Two steel tubes, 31.75 mm across with 2.4 mm walls, run forward under the footplate of a wheeled patient lifter and end beneath a 6.35 mm steel plate. Measured from a tube's axis at its cut end, the plate's underside is 15.9 mm up, touching the tube, and a castor's stem stands 56 mm ahead and 17 mm to the side; its wheels trail the stem by 19 mm, whichever way they swing. The plate reaches 96 mm back over the tube and is welded along both its sides. A 6 mm hole in the tube's underside, 9 mm behind the end, drains it and has to stay open. The castor pushes the plate up with as much as 800 N, and its wheels leave 6 mm free in front of the tube. The part has to close the tube against wash water and keep this load from flattening its end; 1,000 are needed a year.

With its wheels swung forward, the castor bends the joint by 800 N × (56 + 19) mm = 60 N m. The welds along the tube carry this, but an open tube touches the plate only along a line, and they would pull its end out of round. The cap therefore has to do more than close the tube: it ties the tube's end to the plate.

It is a flat piece of S235, laser cut from 3.04 mm sheet, so it takes half of the 6 mm in front and welds readily to both neighbours. The lower edge is a half circle of 14.875 mm radius, 1 mm inside the tube's outside, which leaves a ledge for the weld. The sides run straight up to a flat top 15.875 mm above the axis. This top meets the plate over 29.75 mm, and the two square corners fill the gaps beside the round tube.

CAD program (CadQuery, mm):

```python
"""Rail cap. Shuts a rail's end and ties it to the toe plate, so that the castor's load doesn't flatten the tube.
Drawn lying flat: the origin is on the tube's axis at its cut end, y is up, and -z points ahead, away from the tube"""

import cadquery as cq

T3 = 3.04
RAIL_D = 31.75

r = RAIL_D / 2 - 1
cap = (
    cq.Workplane("XY")
    .moveTo(r, 0)
    .lineTo(r, RAIL_D / 2)
    .lineTo(-r, RAIL_D / 2)
    .lineTo(-r, 0)
    .threePointArc((0, -r), (r, 0))
    .close()
    .extrude(-T3)
)

result = cap
```
